A prosthetic hand's hollow body splits lengthwise, and this part closes the palm side. Datum: the wrist stud's axis and end; x to the back, y to the little finger, z to the fingertips (mm).

1. It meets the back shell at x = 1.5. The shell's lip stands 1.5 past the joint, 1.1 inside the outer surface.
2. The outside follows the hand's outline, with its palm face at x = -13 from z 104 to 172, and leaves the thumb's pocket open. It also clears four fingers, 14.5 wide at y = ±9 and ±27, which fold toward the palm about x = 8, z = 204 and reach down to z 192. Below them a wall at z 190.3 to 191.5 shuts off the palm, with a slot for each finger's push rod from x = -7.4 to the joint.
3. At z 25 to 27 it forms its share of a neck, 26 growing to 27 across, which a collar grips. Both shells close round the M12 stud, a disc spring 23 across at z 30 to 31, and the stud's hexagon head, 22 across flats, at z 31 to 33.5.
4. Four M3 screws arrive from the back at (y, z) = (-27.5, 173), (27.5, 162), (±16, 106). The parts they pass through end at x = -6.2, the screws at -9.8.
5. It keeps drives and battery from lifting. Their fronts lie at x = -10, z 41 to 93 and 110 to 147.
6. Knock: 40 N at z 170.
7. 50 a year, each scaled to its wearer.

Each cover has its own size, so it is printed from nylon powder in PA12, which needs no mould and no supports under the ribs. The wall is 2 mm. At the joint its inner part is cut away for the shell's lip, which leaves 0.9 mm outside and 0.2 mm of play.

Four ribs, 2 mm thick, at z 50, 72, 116 and 140 end at x = -10.3. They stop 0.3 mm short of the drives and the battery, so these can't lift and the cover still closes.

Three more ribs at z 158, 170 and 182 end at x = -8 and stiffen the palm. The first two stand 3 mm proud of the inner wall, the third about 2.4 mm, as the palm curves back there. The 40 N knock lands on the middle one.

The screws need metal threads, so each place has a boss of 7.4 mm with a 4 mm bore for a heat-set insert. The bore is 5 mm deep for an insert 4 mm long, which leaves room for displaced nylon and 1.8 mm of wall under the palm's surface.

The model, in build123d:

```python
"""Palm cover."""

from bisect import bisect
from functools import cache
from itertools import accumulate
from math import cos, hypot, radians, sin
from build123d import *

BODY = [
    (25.5, -14, 14, -14, 14, 13.6, 13.6, 13.6),
    (28.5, -16.3, 16.3, -15, 15.7, 14.3, 14.3, 14),
    (37.5, -24.7, 24.7, -15.3, 19.2, 10.5, 10.5, 9.5),
    (41.5, -25.7, 25.7, -15.4, 19.6, 9.5, 9.5, 9),
    (75, -24.9, 24.9, -13.9, 19, 9.8, 9.8, 6),
    (104, -24.5, 24.5, -13, 19, 10, 10, 3.5),
    (133, -24.5, 24.5, -13, 19, 10, 10, 3.5),
    (140, -26, 26, -13, 19, 10, 10, 3.5),
    (145, -29.8, 30, -13, 19, 10, 10, 3),
    (150, -37, 34.3, -13, 19, 11, 10, 2.5),
    (154, -43.3, 36.3, -13, 19, 12, 10, 2.5),
    (158, -49.3, 37.2, -13, 19, 13, 10, 2.5),
    (160.5, -49.6, 37.4, -13, 19, 13, 10, 2.5),
    (165, -45.6, 37.6, -13, 19, 12, 10, 2.5),
    (172, -41, 37.7, -13, 19, 11, 10, 3),
    (180, -38.6, 37.8, -12.8, 19, 10, 10, 3),
    (188, -38, 38, -11.2, 19, 9.5, 9.5, 3),
    (196, -38, 38, -8, 19, 9, 9, 2.5),
    (203, -38, 38, -3.3, 18.8, 8.5, 8.5, 2),
    (208, -37.8, 37.8, 1.6, 16.4, 6, 6, 2),
    (210.5, -37.2, 37.2, 5, 13.2, 3.5, 3.5, 1.8),
    (211.3, -36.3, 36.3, 7.2, 10.6, 1.5, 1.5, 1.2),
]
ROW_STEP = 3.6
BACK = 19
WALL = 2
SEAM = 1.5
ROOM_FLOOR, ROOM_TOP, FIN_SPLIT = 33.5, 190.3, 198.4
LIP_HIGH, LIP_PLAY, LIP_FROM, LIP_TO = 1.5, 0.2, 44, (134, 190)
PLAY = 0.3
FIT = 0.15
LEAD_IN, SMALL_LEAD_IN = 0.3, 0.2
FAR = 60  # beyond the hand
FRAME_T = 2
CLAMP_RIBS = (50, 72, 116, 140)
PALM_RIBS = (158, 170, 182)
PALM_RIB_X = -8
THIN = 1.2  # the least wall that carries load
COVER_SCREWS = [(-27.5, 173), (27.5, 162), (-16, 106), (16, 106)]
INSERT_D = 4
INSERT_L = 4
INSERT_X = -6.2
INSERT_BOSS_D = 7.4
STUD_D = 12
STUD_OUT = 12.5
STUD_HEAD = (31, 33.5)
STUD_AF = 22
DISC_SPRING = (23, 12.2, 1)  # DIN 2093, drawn up flat under the head: it keeps about 1.2 kN on the neck as the nylon settles
COLLAR_H = 10
CAP_T = 2.5
RIM_H = 2
RIM_CONE = (26, 27)  # the cap's rim goes round the neck, and its cone draws both shells together
NECK_Z, SPRING_FLOOR = STUD_OUT + COLLAR_H + CAP_T, STUD_HEAD[0] - DISC_SPRING[2]
KNUCKLE = (8, 204)
PITCH = 18
FINGERS = {name: (k - 1.5) * PITCH for k, name in enumerate(("index", "middle", "ring", "little"))}
WIDTH = 14.5
CHANNEL = 9.4
BAY_BACK, BAY_FLOOR = 12.8, 192.3
SLOT_X = (-7.4, 4.2)
SLOT_PLAY = 0.6
ROD_T = 3
HUB_Y = (-ROD_T / 2, CHANNEL / 2 - PLAY)
CRANK_Y = 20.6
CRANK_T = 2.5
CASE_X = (-7.5, 14)
RAM_X = -2.5
UPPER_Z, LOWER_Z, LOWER_Y = 107, 38, 14.6
MOUNTS = {"index": (-LOWER_Y, LOWER_Z), "middle": (FINGERS["middle"], UPPER_Z), "ring": (FINGERS["ring"], UPPER_Z), "little": (LOWER_Y, LOWER_Z)}
THUMB_AT, THUMB_LEAN = (-3.6, -37, 150), 32.5
THUMB = Plane(THUMB_AT, x_dir=(0, -cos(radians(THUMB_LEAN)), sin(radians(THUMB_LEAN))), z_dir=(0, sin(radians(THUMB_LEAN)), cos(radians(THUMB_LEAN))))
SHELF, SHELF_UNDER, SHELF_FROM, POCKET_BACK = 3.2, 5, -9.3, 7.6
POCKET = [(SHELF_FROM, SHELF), (30, SHELF), (30, 21), (-4.8, 21), (-9.6, 12.3)]
SHELF_CORNER = [(10.5, -11), (15.5, 2), (15.5, 5), (30, 5), (30, -11)]


def turned(p, angle):
    c, s = cos(radians(angle)), sin(radians(angle))
    return (p[0] * c - p[1] * s, p[0] * s + p[1] * c)


def plus(a, b, times=1):
    return (a[0] + times * b[0], a[1] + times * b[1])


def crank(finger):
    """How far the shank of a finger's rod lies beside its head."""
    y = FINGERS[finger]
    return 0 if MOUNTS[finger][0] == y else CRANK_Y * y / abs(y) - y


UP = (Align.CENTER, Align.CENTER, Align.MIN)


def outline(corners):
    """A face from corners (u, v) or (u, v, radius)."""
    face = Face(Wire.make_polygon([c[:2] for c in corners]))
    for c in corners:
        if len(c) > 2:
            face = face.fillet_2d(c[2], [face.vertices().sort_by_distance(c[:2])[0]])
    return face if face.normal_at().Z > 0 else -face


def across(face, y0, y1, mode=Mode.ADD, frame=Plane.XY):
    """Extrudes a side view (x, z) from y0 to y1."""
    return extrude(frame.location * (Plane.XZ.offset(-y0) * face), abs(y1 - y0), dir=frame.y_dir * (1 if y1 > y0 else -1), mode=mode)


def block(xs, ys, zs, mode=Mode.ADD):
    with Locations((min(xs), min(ys), min(zs))):
        Box(*(abs(b - a) for a, b in (xs, ys, zs)), align=Align.MIN, mode=mode)


def peg(d, a, b, mode=Mode.ADD):
    way = Vector(b) - Vector(a)
    with Locations(Plane(a, z_dir=way)):
        Cylinder(d / 2, way.length, align=UP, mode=mode)


def bore(d, a, b, lead_in=LEAD_IN, mode=Mode.SUBTRACT):
    """A hole from its mouth a to b."""
    peg(d, a, b, mode)
    if lead_in:
        with Locations(Plane(a, z_dir=Vector(b) - Vector(a))):
            Cone(d / 2 + lead_in, d / 2, lead_in, align=UP, mode=mode)


def half(size):
    return (-size / 2, size / 2)


def even(rows):
    """Rows at even steps, on curves that pass through the given ones and never overshoot them."""
    steps = [hypot(b[0] - a[0], max(abs(v - u) for u, v in zip(a[1:5], b[1:5]))) for a, b in zip(rows, rows[1:])]
    rates = [[(v - u) / h for u, v in zip(a, b)] for a, b, h in zip(rows, rows[1:], steps)]
    slopes = [rates[0], *([2 * p * q / (p + q) if p * q > 0 else 0 for p, q in zip(a, b)] for a, b in zip(rates, rates[1:])), rates[-1]]
    run, count, out = [0, *accumulate(steps)], round(sum(steps) / ROW_STEP), []
    for s in (run[-1] * i / count for i in range(count + 1)):
        k = min(bisect(run, s), len(steps)) - 1
        t, h = (s - run[k]) / steps[k], steps[k]
        out.append([(1 + 2 * t) * (1 - t) ** 2 * a + t * (1 - t) ** 2 * h * p + t * t * (3 - 2 * t) * b + t * t * (t - 1) * h * q for a, b, p, q in zip(rows[k], rows[k + 1], slopes[k], slopes[k + 1])])
    return out


def section(z, y0, y1, x0, x1, r_thumb, r_little, r_palm):
    corners = [((x1 - r_thumb, y0 + r_thumb), r_thumb), ((x1 - r_little, y1 - r_little), r_little), ((x0 + r_palm, y1 - r_palm), r_palm), ((x0 + r_palm, y0 + r_palm), r_palm)]
    quarter = [(0, -1), (0.552, -1), (1, -0.552), (1, 0)]  # a quarter circle as a cubic
    arcs = [Edge.make_bezier(*((*plus(at, turned(p, 90 * k), r), z) for p in quarter)) for k, (at, r) in enumerate(corners)]
    return Wire([e for a, b in zip(arcs, arcs[1:] + arcs[:1]) for e in (a, Edge.make_line(a @ 1, b @ 0))])


@cache
def body(wall=0):
    """Palm and forearm as one solid; with a wall, the room inside it."""
    rows = even(BODY)
    if wall:
        rows = [(r[0], *(r[i] + wall * hypot(1, (b[i] - a[i]) / (b[0] - a[0])) * (1 if i % 2 else -1) for i in range(1, 5)), *(max(v - wall, 0.8) for v in r[5:]))
                for a, r, b in zip(rows, rows[1:], rows[2:]) if ROOM_FLOOR - ROW_STEP < r[0] < FIN_SPLIT + ROW_STEP]
    return Solid.make_loft([section(*r) for r in rows])


def rod_slots(mode):
    for f, y in FINGERS.items():
        swept = [-ROD_T / 2, HUB_Y[1], *(crank(f) + v for v in half(CRANK_T))] if crank(f) else half(ROD_T)
        block(SLOT_X, (y + min(swept) - SLOT_PLAY, y + max(swept) + SLOT_PLAY), (ROOM_TOP - 1, ROOM_TOP + THIN), mode)


@cache
def hollow_body():
    """Both shells as one wall, with the knuckle bays, the thumb's pocket and the neck."""
    with BuildPart() as bounds:
        block((-BACK, BACK), (-FAR, FAR), (ROOM_FLOOR, ROOM_TOP))
        with Locations(THUMB):
            block((SHELF_FROM, FAR), (-FAR, POCKET_BACK), (-SHELF_UNDER, SHELF), Mode.SUBTRACT)
    with BuildPart() as openings:
        for y in FINGERS.values():
            bay = (y - WIDTH / 2 - PLAY, y + WIDTH / 2 + PLAY)
            block((-BACK, BAY_BACK), bay, (BAY_FLOOR, KNUCKLE[1] + FAR))
            block((SLOT_X[0], BAY_BACK), bay, (ROOM_TOP + THIN, BAY_FLOOR))
        rod_slots(Mode.ADD)
        across(outline(POCKET), -FAR, POCKET_BACK, frame=THUMB)
        extrude(THUMB.offset(-SHELF_UNDER) * outline(SHELF_CORNER), SHELF_UNDER + SHELF + 1, dir=THUMB.z_dir)
        # the stud's bore, and the pockets for the disc spring and the head
        for d, zs in ((STUD_D, (0, SPRING_FLOOR)), (DISC_SPRING[0], (SPRING_FLOOR, STUD_HEAD[0]))):
            peg(d + 2 * FIT, (0, 0, zs[0]), (0, 0, zs[1]))
            block((0, SEAM), half(d + 2 * FIT), zs)
        with BuildSketch(Plane.XY.offset(STUD_HEAD[0])):
            RegularPolygon(STUD_AF / 2 + FIT, 6, major_radius=False)
        extrude(amount=ROOM_FLOOR + 1 - STUD_HEAD[0])
    with BuildPart() as part:
        add(body())
        block(half(FAR), half(FAR), (0, NECK_Z + RIM_H + FIT), Mode.SUBTRACT)
        with Locations((0, 0, NECK_Z)):
            Cone(RIM_CONE[0] / 2, RIM_CONE[1] / 2, RIM_H, align=UP)
        peg(RIM_CONE[1], (0, 0, NECK_Z + RIM_H), (0, 0, NECK_Z + RIM_H + FIT))
        add(body(WALL) & bounds.part, mode=Mode.SUBTRACT)
        add(openings.part, mode=Mode.SUBTRACT)
    return part.part


def cover_side(gap):
    """All that belongs to the palm cover. The back shell keeps the lip, the thumb's shelf and the walls between the knuckles."""
    bays = FINGERS["little"] + WIDTH / 2 + PLAY / 2
    with BuildPart() as lip:
        for ys, top in zip(((-FAR, -1), (1, FAR)), LIP_TO):
            block((SEAM - LIP_HIGH - gap, SEAM + 1), ys, (LIP_FROM - gap, top + gap))
        add(body((WALL + LIP_PLAY) / 2 - gap), mode=Mode.INTERSECT)
    with BuildPart() as zone:
        block((-FAR, SEAM), (-FAR, FAR), (0, KNUCKLE[1] + FAR))
        block((-FAR, SEAM), (-bays, bays), (FIN_SPLIT - gap, KNUCKLE[1] + FAR), Mode.SUBTRACT)
        with Locations(THUMB):
            block((SHELF_FROM - gap, FAR), (-FAR, FAR), (-SHELF_UNDER, SHELF + 1), Mode.SUBTRACT)
        add(lip.part, mode=Mode.SUBTRACT)
    return zone.part


with BuildPart() as bosses:
    for y, z in COVER_SCREWS:
        peg(INSERT_BOSS_D, (-BACK, y, z), (INSERT_X, y, z))
    # ribs: these hold the actuators and the battery on the bed, those stiffen the palm
    for z in CLAMP_RIBS:
        block((-BACK, RAM_X + CASE_X[0] - PLAY), (-FAR, FAR), (z, z + FRAME_T))
    for z in PALM_RIBS:
        block((-BACK, PALM_RIB_X), (-CRANK_Y, FAR), (z, z + FRAME_T))
    add(body(WALL / 4), mode=Mode.INTERSECT)
with BuildPart() as holes:
    for y, z in COVER_SCREWS:
        bore(INSERT_D, (INSERT_X, y, z), (INSERT_X - INSERT_L - 1, y, z), SMALL_LEAD_IN, Mode.ADD)
with BuildPart() as part:
    add(hollow_body())
    add(cover_side(LIP_PLAY), mode=Mode.INTERSECT)
    add(bosses.part)
    add(holes.part, mode=Mode.SUBTRACT)

result = part.part
```
